The base carries the shoulder of a SCARA robot and houses its motor and wiring. x runs forward from the shoulder axis, z up from the pedestal.
- Pedestal: M10 screws at x = -140 and 78, y = ±109; 6 mm dowels at x = 0, y = ±91.
- Shoulder flange: 172 mm across, seated at z = 168; spigot 119.85 mm, 7 long; fifteen M5 on a 158 mm circle at 22.5° pitch, none at the rear.
- Stop screw at x = -73: its 16 mm shoulder ends 13 mm below the seat, with an M12 nut beneath. It takes 13 kN sideways.
- Motor, 80 mm square, hangs down to z = 49. Screws on a 100 mm circle are driven past it from below; a plate, 140 across and 3.2 high with its screw heads, closes that access. Four M3 hold it, on a 128 mm circle round the shoulder axis, at 45° to x.
- Conduit gland M36 x 1.5 on top, x = -122.
- End panels, M4 at (y, z): (0, 10.5), (±90.5, 10.5), (±90.5, 79), (±90.5, 153), (0, 161).
- M4 earth points inside and at the rear end.
- Shoulder torque 216 N m, tilt 138 N m.
- 500 a year.

Every cross-section is nearly the same, so an extruded 6061 section suits it: one die, then a 250 mm length is sawn off. Soles and roof are milled parallel, because they set the shoulder axis upright.

The feet spread to 240 mm, which puts the M10 heads outside the 194 mm box. Between the soles the underside is relieved by 4 mm, enough for the access plate and its screw heads. The opening above that plate is 116 mm.

The roof is 14 mm thick. The stop screw's shoulder fills 13 of that, so its nut still clamps. Walls are 8 mm. An M4 thread at y = 90.5 would break through such a wall, so low ribs inside thicken the walls and the floor behind the middle panel screws. The front end's top hole is threaded only 9.2 mm deep, which leaves 2 mm to the nearest flange screw's hole. The rear earth screw sits in a niche in the roof's end. Anodising protects all but the earth screws' seats, which are masked.

The part in FreeCAD (millimetres):

```python
"""Base."""

import math
import FreeCAD as App
import Part
from FreeCAD import Vector


def polar(r, angle):
    return (r * math.cos(math.radians(angle)), r * math.sin(math.radians(angle)))


def bolt_circle(d, count, start=0, x=0):
    return [(x + u, v) for u, v in (polar(d / 2, start + 360 * k / count) for k in range(count))]


def corners(dx, dy, x=0, y=0):
    return [(x - dx, y - dy), (x + dx, y - dy), (x + dx, y + dy), (x - dx, y + dy)]


TAP_DRILL = {3: 2.5, 4: 3.3, 5: 4.2}
CLEAR = {3: 3.4, 4: 4.5, 5: 5.5, 6: 6.6, 10: 11}
THREAD_DEPTH = {4: 10, 5: 14}
CHIP_ROOM = 3  # drilled beyond a blind thread
LEAD_IN = 0.5
BASE_REAR, BASE_FRONT, BASE_W, BASE_H, BASE_CORNER = -156, 94, 194, 168, 12
BASE_WALL, BASE_ROOF, BASE_INNER_CORNER = 8, 14, 12
FLOOR_BAY_Y, FLOOR_BAY_W, FLOOR_BAY_DEPTH = 41, 64, 3.5  # the floor is thinner between its rib and the feet
SCREW_RIB_W, SCREW_RIB_H = 14, 4  # inside the walls and the floor, behind the panel screws
FOOT_W, FOOT_T, FOOT_BLEND, FOOT_EDGE, RELIEF_W, RELIEF_H = 240, 16, 3, 1.2, 164, 4
FOOT_PITCH = 218
FOOT_HOLES = corners(FOOT_PITCH / 2, FOOT_PITCH / 2, (BASE_REAR + BASE_FRONT) / 2)
FOOT_DOWELS, FOOT_DOWEL_D, FOOT_DOWEL_DEPTH = [(0, -91), (0, 91)], 6, 10
BASE_GLAND_X = -122
FLOOR_EARTH = [(BASE_GLAND_X - 9, 0)]  # in the floor's rib, reached through the gland's hole before the gland goes in
ROOF_EARTH, EARTH_NICHE_W, EARTH_NICHE_DEPTH = [(26, 159.5)], 11, 10  # in the roof's rear end, behind the panel, reached with the conduit in place
FLOOR_OPENING = 116
FLOOR_SCREWS = bolt_circle(128, 4, 45)
PANEL_SCREWS = [(-90.5, 10.5), (0, 10.5), (90.5, 10.5), (90.5, 79), (90.5, 153), (0, 161), (-90.5, 153), (-90.5, 79)]
SHORT_HOLE_AT, SHORT_HOLE_THREAD, SHORT_HOLE_ROOM = PANEL_SCREWS[5], 9.2, 1.3  # in the roof's front end; it stops short of a flange screw's thread
FRONT_HOLES = [at for at in PANEL_SCREWS if at != SHORT_HOLE_AT]
FLANGE_PCD = 158
FLANGE_SPIGOT = 120
FLANGE_SCREWS = bolt_circle(FLANGE_PCD, 16, 180)[1:]  # the stop screw takes the rear place
STOP_SCREW_D = 16  # ISO 7379
SHOULDER_PIN_BARE_R = 73
FLANGE_PIN_AT = [(-SHOULDER_PIN_BARE_R, 0)]
GLAND_THREAD = 36
CENTRE = [(0, 0)]


def bore(d, z0, z1, at=CENTRE):
    return [Part.makeCylinder(d / 2, abs(z1 - z0), Vector(x, y, min(z0, z1))) for x, y in at]


def seat(d, mouth, floor, at=CENTRE):
    """A bore with a lead-in at its mouth."""
    down = Vector(0, 0, -1 if floor < mouth else 1)
    lead_ins = [Part.makeCone(d / 2 + LEAD_IN, d / 2, LEAD_IN, Vector(x, y, mouth), down) for x, y in at]
    return bore(d, mouth, floor, at) + lead_ins


def bore_x(d, x0, x1, at):
    """Bores along X, at points (y, z)."""
    return [Part.makeCylinder(d / 2, abs(x1 - x0), Vector(min(x0, x1), y, z), Vector(1, 0, 0)) for y, z in at]


def tapped(m, mouth, end, at, room=CHIP_ROOM):
    """Blind threads, with the tap drill's hole beyond them."""
    return bore_x(m, mouth, end, at) + bore_x(TAP_DRILL[m], end, end + math.copysign(room, end - mouth), at)


def edges_along_x(shape):
    return [e for e in shape.Edges if e.BoundBox.XLength > 1]


def rounded_bar(w, h, r, y, z):
    """A bar along the whole base, centred on (y, z)."""
    bar = Part.makeBox(BASE_FRONT - BASE_REAR, w, h, Vector(BASE_REAR, y - w / 2, z - h / 2))
    return bar.makeFillet(r, edges_along_x(bar))


def base_body():
    half = [(RELIEF_W / 2, RELIEF_H), (RELIEF_W / 2, 0), (FOOT_W / 2, 0), (FOOT_W / 2, FOOT_T), (BASE_W / 2, FOOT_T), (BASE_W / 2, BASE_H)]
    points = [Vector(BASE_REAR, y, z) for y, z in half + [(-y, z) for y, z in reversed(half)]]
    body = Part.Face(Part.makePolygon(points + points[:1])).extrude(Vector(BASE_FRONT - BASE_REAR, 0, 0))
    sharp = [e for e in edges_along_x(body) if abs(abs(e.CenterOfMass.y) - BASE_W / 2) > 1]
    body = body.makeFillet(FOOT_EDGE, sharp)
    top = [e for e in edges_along_x(body) if e.CenterOfMass.z > BASE_H - 0.1]
    body = body.makeFillet(BASE_CORNER, top)
    blend = [e for e in edges_along_x(body) if math.hypot(abs(e.CenterOfMass.y) - BASE_W / 2, e.CenterOfMass.z - FOOT_T) < 0.1]
    body = body.makeFillet(FOOT_BLEND, blend)

    floor, side, middle = RELIEF_H + BASE_WALL, BASE_W / 2 - BASE_WALL, PANEL_SCREWS[3][1]
    body = body.cut(rounded_bar(2 * side, BASE_H - BASE_ROOF - floor, BASE_INNER_CORNER, 0, (floor + BASE_H - BASE_ROOF) / 2))
    body = body.cut([rounded_bar(FLOOR_BAY_W, 2 * FLOOR_BAY_DEPTH, 3, y, floor) for y in (-FLOOR_BAY_Y, FLOOR_BAY_Y)])
    ribs = [rounded_bar(SCREW_RIB_W, 2 * SCREW_RIB_H, 2, 0, floor)]
    ribs += [rounded_bar(2 * SCREW_RIB_H, SCREW_RIB_W, 2, y, middle) for y in (-side, side)]
    return body.fuse(ribs).removeSplitter()


EARTH_NICHE_X = BASE_REAR + EARTH_NICHE_DEPTH


def earth_niche():
    """Open downward, for the ring terminal."""
    y, z = ROOF_EARTH[0]
    r = EARTH_NICHE_W / 2
    left, right = Vector(BASE_REAR, y - r, z), Vector(BASE_REAR, y + r, z)
    drop = Vector(0, 0, -EARTH_NICHE_W)
    outline = Part.Wire([
        Part.Arc(left, Vector(BASE_REAR, y, z + r), right).toShape(),
        Part.LineSegment(right, right + drop).toShape(),
        Part.Arc(right + drop, Vector(BASE_REAR, y, z - EARTH_NICHE_W - r), left + drop).toShape(),
        Part.LineSegment(left + drop, left).toShape(),
    ])
    return Part.Face(outline).extrude(Vector(EARTH_NICHE_DEPTH, 0, 0))


base = base_body()

cuts = seat(FLANGE_SPIGOT, BASE_H, BASE_H - BASE_ROOF)
cuts += bore(5, BASE_H, BASE_H - BASE_ROOF - 1, FLANGE_SCREWS)
cuts += seat(STOP_SCREW_D, BASE_H, BASE_H - BASE_ROOF, FLANGE_PIN_AT)
cuts += bore(GLAND_THREAD, BASE_H, BASE_H - BASE_ROOF, [(BASE_GLAND_X, 0)])
cuts += bore(FLOOR_OPENING, RELIEF_H, FOOT_T)
cuts += bore(3, RELIEF_H, FOOT_T, FLOOR_SCREWS)
cuts += bore(4, RELIEF_H, FOOT_T, FLOOR_EARTH)
cuts += bore(CLEAR[10], 0, FOOT_T, FOOT_HOLES)
cuts += bore(FOOT_DOWEL_D, 0, FOOT_DOWEL_DEPTH, FOOT_DOWELS)
base = base.cut(cuts)

base = base.cut(earth_niche())

threads = tapped(4, EARTH_NICHE_X, EARTH_NICHE_X + THREAD_DEPTH[4], ROOF_EARTH)
threads += tapped(4, BASE_FRONT, BASE_FRONT - THREAD_DEPTH[4], FRONT_HOLES)
threads += tapped(4, BASE_FRONT, BASE_FRONT - SHORT_HOLE_THREAD, [SHORT_HOLE_AT], SHORT_HOLE_ROOM)
threads += tapped(4, BASE_REAR, BASE_REAR + THREAD_DEPTH[4], PANEL_SCREWS)
base = base.cut(threads)

result = base.removeSplitter()
Part.show(result)
```
